Two posts carry the screen and handholds of a baggage cart; 6,000 a year. Each is 678 mm long and fits between panels 44 mm apart. Heights are from its lower end. Two M8 screws, 25 mm apart fore and aft, enter each end. Front and rear take M4 screws at 47, 186.5, 326 and 638 (2.5 mm inboard of centre) and 533 (6.5 mm inboard); the rear needs none at 638. The outer side takes a cover's M4 screws at 108, 333 and 553, and a handhold with M6 screws at 630 and 656 and 6 mm dowels at 617 and 669. The inner side takes a crossbar's two M8 screws, 25 mm apart, at 386.5 and an M4 at 34. A 4.5 mm cable enters below and leaves inward at 578, through a nylon bush that snaps into a 12 mm hole in a 6 mm wall. Loads: 150 N forward at 700, and 66 N m from the handhold.

Every feature that runs the full length can come from the die, so the post is a 6063-T6 extrusion, 25 x 44 mm. Two round ports, 25 mm apart, are tapped M8 from both ends. Between them lies a 13 x 13.2 mm way for the cable, with 6 mm walls on either side that give threads and dowels their depth.

The 105 N m push on about 6,300 mm³ gives 17 MPa. The handhold's 66 N m puts 1.3 kN on each dowel, or 35 MPa on the 6 mm wall.

The crossbar's screws pass right through the post, beside webs that bear their clamp. The M6 heads pass 11 mm holes in the inner wall and clamp the outer wall alone, so the hollow isn't squeezed. After sawing, only drilling, reaming and tapping remain. Front and rear holes match, so one post serves both sides.

The model, in CadQuery:

```python
"""Post."""

import cadquery as cq

SIDES = (-1, 1)
FOOT_TOP = 212
PANEL_W = 354
POST_W, POST_D, POST_PAD, PORT_Y = 25, 44, 6, 12.5
POST_X = (PANEL_W - POST_W) / 2
TOP_Z, TOP_BAR_T = 899, 9
POST_TOP = TOP_Z - TOP_BAR_T
STRIP_X = 162
STRIP_Z = 398.5
STRIP_PITCH = 139.5
STRIP_SCREW_Z = [STRIP_Z + k * STRIP_PITCH for k in (-1, 0, 1)]
BASKET_HOLE = (158, 745)
BASKET_TAB_Z = 591
MIDDLE_BAR_Z, CABLE_EXIT_Z, BUSH_D = BASKET_TAB_Z + 7.5, 790, 12
POST_SCREWS = [*((STRIP_X, z) for z in STRIP_SCREW_Z), BASKET_HOLE, (STRIP_X, 850)]
NOTCH_TAB_Z = 246
RAIL_SCREW_Z = (320, 545, 765)
GRIP_SCREW_Z = (842, 868)
DOWEL_Z = (829, 881)
DOWEL_D = 6
TAP_DRILL = {4: 3.3, 5: 4.2, 6: 5, 8: 6.8}
CLEAR = {3: 3.4, 4: 4.5, 5: 5.5, 6: 6.6, 8: 9}


def drilled(at, way, d, depth, tap=None, tap_depth=0, countersink=None):
    """The cutter of a level hole driven from at along way; a depth counts to the drill's tip."""
    r = d / 2
    mouth = (tap or d) / 2
    wide = (countersink or 2 * mouth) / 2
    section = [(0, 0.3), (wide, 0.3)]
    if wide > mouth:
        section += [(wide, 0), (mouth, mouth - wide)]
    if tap:
        section += [(mouth, -tap_depth), (r, -tap_depth)]
    section += [(r, 0.6 * r - depth), (0, -depth)]
    up = cq.Vector(0, 0, 1)
    plane = cq.Plane(origin=at, xDir=up, normal=cq.Vector(*way).cross(up))
    return cq.Workplane(plane).polyline(section).close().revolve(360, (0, 0, 0), (0, 1, 0))


def tapped(at, way, size, thread):
    return drilled(at, way, TAP_DRILL[size], thread + round(0.55 * size, 1), tap=size, tap_depth=thread)


def post_extrusion(length):
    """One extrusion for the posts and the middle bar: two screw ports, a way for the cable between two thick walls, and webs that bear the cross screws' clamp."""
    bar = cq.Workplane("XY").rect(POST_W, POST_D).extrude(length).edges("|Z").fillet(1)
    cable_way = cq.Workplane("XY").rect(POST_W - 2 * POST_PAD, 13.2).extrude(length).edges("|Z").fillet(1)
    pockets = cq.Workplane("XY").rarray(16, 27, 2, 2).rect(4, 8).extrude(length).edges("|Z").fillet(1)
    ports = cq.Workplane("XY").pushPoints(PORTS).circle(TAP_DRILL[8] / 2).extrude(length)
    return bar.cut(cable_way).cut(pockets).cut(ports)


def port_threads(z):
    return cq.Workplane("XY", origin=(0, 0, z)).pushPoints(PORTS).circle(8 / 2).extrude(24)


PORTS = [(0, s * PORT_Y) for s in SIDES]
POST_L = POST_TOP - FOOT_TOP
POST_HOLES = [
    port_threads(0),
    port_threads(POST_L - 24),
    *[tapped((x - POST_X, s * POST_D / 2, z - FOOT_TOP), (0, -s, 0), 4, 10 if x == STRIP_X else 7) for s in SIDES for x, z in POST_SCREWS],
    *[tapped((POST_W / 2, 0, z - FOOT_TOP), (-1, 0, 0), 4, 8) for z in RAIL_SCREW_Z],
    tapped((-POST_W / 2, 0, NOTCH_TAB_Z - FOOT_TOP), (1, 0, 0), 4, 8),
    *[drilled((POST_W / 2, s * PORT_Y, MIDDLE_BAR_Z - FOOT_TOP), (-1, 0, 0), 8.5, POST_W + 4) for s in SIDES],
    *[drilled((POST_W / 2, 0, z - FOOT_TOP), (-1, 0, 0), CLEAR[6], POST_PAD + 3) for z in GRIP_SCREW_Z],
    *[drilled((-POST_W / 2, 0, z - FOOT_TOP), (1, 0, 0), 11, POST_PAD + 4) for z in GRIP_SCREW_Z],  # the grip screws' heads pass these and clamp the outer wall alone
    *[drilled((POST_W / 2, 0, z - FOOT_TOP), (-1, 0, 0), DOWEL_D - 0.02, POST_PAD + 4, countersink=DOWEL_D + 0.6) for z in DOWEL_Z],
    drilled((-POST_W / 2, 0, CABLE_EXIT_Z - FOOT_TOP), (1, 0, 0), BUSH_D, POST_PAD + 5)]

post = post_extrusion(POST_L)
for hole in POST_HOLES:
    post = post.cut(hole)

result = post
```
